- Job: take the heat from a Peltier module that cools a gel plate, and pass it to a fan's air.
- Datum: centre of the face that touches the module; z up.
- Module: 40 x 40 mm, centred, in an opening of a deck whose underside is at z 0.
- M3 cap screws, heads 5.5 mm across, enter from below: at (0, ±42) into the deck, at (0, ±24) into the gel plate, which they clamp on the module.
- Fan below: 60 x 60 x 25 mm, M4 screws on a 50 mm square.
- Sensor pins pass down beside it, from x ±33 outward.
- Heat: 9 W from the gel plus at most 48 W of the module's own, the latter only while cooling down.
- 150 a year, with little money for tools.

A finned 6063-T6 profile, sawn to 100 mm, needs only drilling, tapping and a light milling cut over its top face. As extruded, that face can be hollow or crowned by a tenth of a millimetre or more, and the ceramic module wants it flat within about 0.03 mm. The base is 5 mm thick after that cut, so the profile needs about 0.5 mm more there. It is 60 mm wide, so it passes between the sensor pins, and 33 mm high with a 5 mm base.

The fastenings set the ribs, so unless a catalogue profile matches, the section needs a small extrusion die. The middle gap is 7 mm, so the 5.5 mm screw heads sit on the base between ribs. The outer ribs are 8 mm thick at x ±25, where the fan's M4 threads go in 14 mm deep with 2 mm of metal on each side. Between them stand ribs of 2 and 1.6 mm.

The fan blows up into the ribs, and the air leaves at both ends. The surface is about 0.037 m². At an assumed 40 W/m²K, the full 57 W would warm it by 38 K. That is acceptable only briefly, and is to be tested.

The model, in CadQuery:

```python
"""Heat sink."""

import cadquery as cq

SINK_W, SINK_L, SINK_H, SINK_BASE = 60, 100, 33, 5
SIDES = (-1, 1)

SINK_SCREWS = [(0, s * 42) for s in SIDES]
COLD_SCREWS = [(0, s * 24) for s in SIDES]

fins = [(4.5, 2), (13.2, 1.6), (25, 8)]  # middle and thickness; the outer ribs take the fan's screws

sink = cq.Workplane("XY").rect(SINK_W, SINK_L).extrude(-SINK_BASE)
for x, t in fins:
    sink = sink.union(
        cq.Workplane("XY")
        .pushPoints([(s * x, 0) for s in SIDES])
        .rect(t, SINK_L)
        .extrude(-SINK_H)
    )

sink = (
    sink.faces(">Z").workplane(origin=(0, 0, 0))
    .pushPoints(SINK_SCREWS + COLD_SCREWS)
    .hole(3.4)
)
sink = (
    sink.faces("<Z").workplane(origin=(0, 0, -SINK_H))
    .rect(50, 50, forConstruction=True)
    .vertices()
    .hole(4, 14)
)

result = sink
```
